The terminal board lies on the end of a potted motor stator and joins its windings, sensors and outside leads. Angles run anticlockwise from one stator tooth, as one faces the board.

- Six winding tails, 0.65 mm thick, rise at radius 30.8 mm, at 49.5, 19.5, -10.5, -30.5, -60.5 and -90.5°.
- Three Hall sensors at radius 26.9 mm, at -110.4, -170.4 and -230.4°, each have three 0.38 mm leads in a row across the radius, 1.27 apart.
- Two thermistor leads, 0.64 mm thick, stand 2 mm apart at radius 31.2, -124.5°.
- Three 16 AWG power leads are soldered on side by side, between -30 and -60°; 8.8 A rms, 28 A for 3 s.
- A 51 mm mandrel centres the board for soldering, and the jig must also set its angle.
- The resin round it is 67.2 mm across and has to grip its edge.
- 10,000 a year.

FR4, 0.8 mm thick and routed to a ring, carries the circuit in little height. The bore is 51.1 mm, a slip fit on the mandrel. At 65.5 mm outside, about 0.85 mm of resin is left to close round the edge. A flat 0.3 mm deep, at 92°, sets the angle in the jig.

The tails pass through slots, 5.6 by 1.2 mm, laid along the circle. They give a long solder joint and forgive a tail that stands a little off. The power leads need the room between the tails at -30.5 and -60.5°, so those slots are shifted 4° outward; three others are shifted as much. Three holes of 1.6 mm, at radius 29.8 and 8.3° apart, anchor the solder of the power leads.

The sensor leads get 0.7 mm holes, which leaves 0.57 of board between neighbours and 1 mm to the bore. The thermistor's holes are 0.8 mm.

CAD program (FreeCAD, mm):

```python
"""Ring board."""

import math

import FreeCAD as App
import Part
from FreeCAD import Vector

BORE_D = 51
TEETH, POLES = 24, 28
TOOTH_PITCH = 360 / TEETH
PHASE_STEP = -2 * TOOTH_PITCH  # three like windings; the board takes the middle one in reverse
BOARD_D, BOARD_T = 65.5, 0.8
BOARD_BORE = BORE_D + 0.1  # a mandrel in the stack's bore centres it
BOARD_FLAT, BOARD_FLAT_AT = 0.3, 92  # clocks the board in the soldering jig
TAIL_R = 30.8
TAIL_START, TAIL_END = -30.5, 49.5  # where the first winding's tails rise
TAIL_ASIDE = 4  # degrees from a tail to the middle of its pad
TAIL_SLOT_L, TAIL_SLOT_W = 5.6, 1.2
TAIL_PADS = {
    "A": TAIL_START + TAIL_ASIDE, "B": TAIL_START + PHASE_STEP - TAIL_ASIDE, "C": TAIL_START + 2 * PHASE_STEP + TAIL_ASIDE,
    "a": TAIL_END - TAIL_ASIDE, "b": TAIL_END + PHASE_STEP + TAIL_ASIDE, "c": TAIL_END + 2 * PHASE_STEP,
}
PHASE_PAD_R = 29.8
PHASE_PADS = {name: -45 - 8.3 * k for k, name in enumerate("UWV", -1)}
PHASE_HOLE = 1.6  # anchors the pad that a lead is laid on, and joins the four layers
PIN_HOLE = 0.7
HALL_SLOT = -7.5 * TOOTH_PITCH
HALL_TIMING = 30  # electrical degrees off the slot, so that the latches switch as the delta's line voltages pass zero
HALL_AT = [HALL_SLOT + HALL_TIMING / (POLES / 2) - 60 * k for k in range(3)]  # 120 electrical degrees apart
HALL_R = 26.9  # to the pins
HALL_PITCH = 1.27
NTC_AT, NTC_PAD_R, NTC_PAD_PITCH = -124.5, 31.2, 2
NTC_HOLE = 0.8
CUT_OVER = 1  # how far the cutters stand out of the board on each side


def round_at(radius, angle):
    """A place on a circle, with x pointing outward."""
    turn = App.Rotation(Vector(0, 0, 1), angle)
    return App.Placement(turn.multVec(Vector(radius, 0, 0)), turn)


HALL_PLACES = [round_at(HALL_R, angle) for angle in HALL_AT]
HALL_PINS = [place.multVec(Vector(0, k * HALL_PITCH, 0)) for place in HALL_PLACES for k in (-1, 0, 1)]
NTC_PINS = [round_at(NTC_PAD_R, NTC_AT).multVec(Vector(0, k * NTC_PAD_PITCH / 2, 0)) for k in (1, -1)]


def board_outline(play=0):
    radius = BOARD_D / 2 + play
    x = radius - BOARD_FLAT
    y = math.sqrt(radius**2 - x**2)
    place = round_at(0, BOARD_FLAT_AT)
    start, middle, end = [place.multVec(p) for p in (Vector(x, y, 0), Vector(-radius, 0, 0), Vector(x, -y, 0))]
    return Part.Face(Part.Wire([
        Part.Arc(start, middle, end).toShape(),
        Part.LineSegment(end, start).toShape(),
    ]))


def hole(diameter, at):
    return Part.makeCylinder(diameter / 2, BOARD_T + 2 * CUT_OVER, at - Vector(0, 0, CUT_OVER))


def tail_slot(place):
    """A slot that lies across the radius."""
    x = TAIL_SLOT_W / 2
    y = TAIL_SLOT_L / 2 - x
    z = -CUT_OVER
    wire = Part.Wire([
        Part.LineSegment(Vector(x, -y, z), Vector(x, y, z)).toShape(),
        Part.Arc(Vector(x, y, z), Vector(0, y + x, z), Vector(-x, y, z)).toShape(),
        Part.LineSegment(Vector(-x, y, z), Vector(-x, -y, z)).toShape(),
        Part.Arc(Vector(-x, -y, z), Vector(0, -y - x, z), Vector(x, -y, z)).toShape(),
    ])
    slot = Part.Face(wire).extrude(Vector(0, 0, BOARD_T + 2 * CUT_OVER))
    return slot.transformed(place.toMatrix())


outline = board_outline()
cutters = [hole(BOARD_BORE, Vector(0, 0, 0))]
cutters += [tail_slot(round_at(TAIL_R, angle)) for angle in TAIL_PADS.values()]
cutters += [hole(PHASE_HOLE, round_at(PHASE_PAD_R, angle).Base) for angle in PHASE_PADS.values()]
cutters += [hole(PIN_HOLE, pin) for pin in HALL_PINS]
cutters += [hole(NTC_HOLE, pin) for pin in NTC_PINS]
board = outline.extrude(Vector(0, 0, BOARD_T)).cut(cutters)

result = board
Part.show(result)
```
